A drone's liquid tank could slide backward off its rails when the nose pitches up; two of these parts stop it. Take the rear rail's axis as datum. The rail is a 12 mm tube with a pilot hole for a 2.9 mm tapping screw in its underside. The tank's rear wall stands 12 mm behind the axis and is flat from 19 to 179 mm above it. The body plate's underside is at 194 mm, with an M3 bolt hole 24 mm behind the axis. At the rail there is room for 9 mm to one side of the hole and 10 mm to the other. The full tank, 11 kg, pushes back with 55 N at 30° of pitch, shared by the pair; the rail carries its weight. Outdoor use with fertiliser, 2,400 a year.

Each one holds back 27.5 N. A flat strip down the tank's rear wall, with one foot under the rail and one under the body plate, does it with two bends. I laser-cut it from 1.5 mm 5052-H32, which bends cold without cracking, and anodise it.

The width is 12 mm, so it stays 3 mm inside the tighter side of its room. The upright runs along the tank's wall without a gap. The lower foot points forward under the rail and the upper one backward to the plate's bolt, which keeps that bolt clear of the tank.

The stiff tank wall presses near the ends of its flat part. Half of 27.5 N acts 26 mm above the lower foot: 0.35 N m. Across the strip beside its 3.4 mm hole that is about 110 MPa, where the alloy yields near 195.

The strip would not do as a hanger: a landing load would open its bends, so the weight must stay on the rail.

The model, in FreeCAD:

```python
"""Tank strap. From the bottom plate down the tank's rear wall and under the rail.

The rear rail's axis runs along x at y = 116, z = 250; +y points backward and +z up.
"""

import FreeCAD as App
import Part
from FreeCAD import Vector

M3_CLEAR = 3.4
ARM_Z = 466
BODY_ROOM = 40
BOTTOM_T = 2
FLOOR_Z = ARM_Z - BODY_ROOM / 2
UNDER_Z = FLOOR_Z - BOTTOM_T
LEG_Y = 116
RAIL_Z = 250
RAIL_D = 12
TANK = (238, 256, 180)
TANK_STRAP_X, TANK_STRAP_W, TANK_STRAP_T, TANK_STRAP_EAR = 65, 12, 1.5, 18
Z = Vector(0, 0, 1)

TANK_STRAP_HOLES = [(s * TANK_STRAP_X, TANK[1] / 2 + TANK_STRAP_EAR - 6) for s in (-1, 1)]


def drill(shape, at, way, d, depth):
    return shape.cut(Part.makeCylinder(d / 2, depth, at, way))


def bend_edges(shape, corners):
    """The edges across the strap at the given (y, z) corners."""
    places = [Vector(0, y, z) for y, z in corners]
    return [e for e in shape.Edges if any(e.CenterOfMass.distanceToPoint(p) < 0.01 for p in places)]


t = TANK_STRAP_T
y, low, high = TANK[1] / 2, RAIL_Z - RAIL_D / 2 - t, UNDER_Z - t
front, back = LEG_Y - 6, TANK[1] / 2 + TANK_STRAP_EAR
inner = [(y, low + t), (y + t, high)]
outer = [(y + t, low), (y, high + t)]

outline = [
    (front, low),
    outer[0],
    inner[1],
    (back, high),
    (back, high + t),
    outer[1],
    inner[0],
    (front, low + t),
]
points = [Vector(-TANK_STRAP_W / 2, py, pz) for py, pz in outline]
profile = Part.Face(Part.makePolygon(points + points[:1]))
strap = profile.extrude(Vector(TANK_STRAP_W, 0, 0))

# the middle of the strap bends at 1.5 * t
strap = strap.makeFillet(t, bend_edges(strap, inner))
strap = strap.makeFillet(2 * t, bend_edges(strap, outer))

strap = drill(strap, Vector(0, LEG_Y, RAIL_Z), -Z, M3_CLEAR, RAIL_D)
strap = drill(strap, Vector(0, TANK_STRAP_HOLES[0][1], UNDER_Z), -Z, M3_CLEAR, t)

result = strap
Part.show(result)
```
